A robot's cast arm has two windows through which its conduits are reached, and each needs a cover: 600 covers a year. The window measures 40 mm along the arm and 88 mm across it. Around it lies a machined pad of 72 × 116 mm with 8 mm corners and M5 threads at ±28 and ±46 mm from the window's centre. The cover also carries a conduit holder on its inside, which stands on two M5 threads at ±22 mm across the arm, on the window's centre line. The conduits pull on that holder with up to 50 N along the arm, 63 mm from the cover's inner face. Outside there is weld spatter and dust, and the cover comes off for service.

A flat plate is enough here. The holder's pull gives 50 N × 63 mm = 3.2 N·m. Across the weakest line, through the two middle holes, a 6 mm plate has 105 mm × 6² / 6 = 630 mm³, so it sees 5 MPa at most. It needs no rib and no folded edge.

The plate is S235, laser-cut and painted. Its outline repeats the pad, 72 × 116 mm with 8 mm corners, so no step collects spatter. It overlaps the window by 16 mm along the arm and 14 mm across it.

All six holes are Ø5.5 for M5: four at the corners for the arm and two in the middle for the conduit holder. The holder is therefore screwed on at the bench, and goes in with the cover. The part is symmetrical and can't be fitted the wrong way round.

The part in FreeCAD (millimetres):

```python
"""Arm hatch."""

import FreeCAD as App
import Part
from FreeCAD import Vector

CLEAR = {3: 3.4, 4: 4.5, 5: 5.5, 6: 6.6, 8: 9, 10: 11, 12: 13, 14: 15.5, 32: 32.5}


def grid(us, vs):
    return [(u, v) for u in us for v in vs]


def both(size):
    return -size, size


TWIN_APART = 22
HATCH = (72, 116)
HATCH_T = 6
HATCH_SPOTS = grid(both(28), both(46))
SADDLE_SPOTS = grid([0], both(TWIN_APART))


def pierce(body, spots, d):
    return body.cut([Part.makeCylinder(d / 2, HATCH_T + 2, Vector(u, v, -1)) for u, v in spots])


def hatch_blank():
    width, length = HATCH
    blank = Part.makeBox(width, length, HATCH_T, Vector(-width / 2, -length / 2, 0))
    corners = [e for e in blank.Edges if e.BoundBox.ZLength > HATCH_T / 2]
    blank = blank.makeFillet(8, corners)
    return pierce(blank, HATCH_SPOTS + SADDLE_SPOTS, CLEAR[5])


hatch = hatch_blank()

result = hatch
Part.show(result)
```
